Please design the brake pad for a jaw that grips an overhead conductor of 14 to 22 mm from below. Two pads sit on each jaw, one at either end, with a spring-loaded roller between them.

Each pad has a flat aluminium land under the line, 22 mm long and 20 mm wide. The roller's top stands 5 mm above that land and can sink 2.5 mm at most. When the jaw is lightly raised only the roller may touch. When it is driven up hard, the pads must take over before the roller reaches its end.

Each pad then carries about 200 N. It must not mark the aluminium strands, and it sees rain and traces of grease. A robot uses four, so we need 20 a year.

Thickness is the size that matters. The roller stands 5 mm up and can sink 2.5, so the pad must be thicker than 2.5 mm and well under 5. At 3 mm the roller is 2 mm proud while rolling, and the pad bears with 0.5 mm of the roller's travel left.

Rubber grips the strands without scoring them, and NBR stands the grease. In plan the pad is 20 x 18 mm, which leaves 1 mm of land all round for the glue to squeeze out. The corners have 2 mm radii, so there is no sharp tip to start peeling.

Twenty a year do not pay for a mould or a die. A plain flat shape can be cut from sheet by laser, and a worn pad is scraped off and replaced.

The model, in build123d:

```python
"""Jaw pad."""

from build123d import *

PAD_T = 3
PAD_W = 18
PAD_R = 2
SHORT_PAD_L = 20


def outline(plane, corners):
    """A sketch through corners (u, v), or (u, v, radius) where one is rounded."""
    if sum(a[0] * b[1] - a[1] * b[0] for a, b in zip(corners, corners[1:] + corners[:1])) < 0:
        corners = corners[::-1]
    with BuildSketch(plane) as sketch:
        Polygon(*[c[:2] for c in corners], align=None)
        for u, v, radius in (c for c in corners if len(c) == 3):
            fillet(sketch.vertices().sort_by_distance((u, v, 0))[0], radius)
    return sketch.sketch


def mirrored(half):
    """The corners of an outline that is symmetric about u = 0, from those of its right half."""
    return half + [(-c[0], *c[1:]) for c in half[::-1]]


length = SHORT_PAD_L
width = PAD_W
thickness = PAD_T

with BuildPart() as rubber:
    extrude(outline(Plane.XY, mirrored([(length / 2, -width / 2, PAD_R), (length / 2, width / 2, PAD_R)])), amount=thickness)

result = rubber.part
```
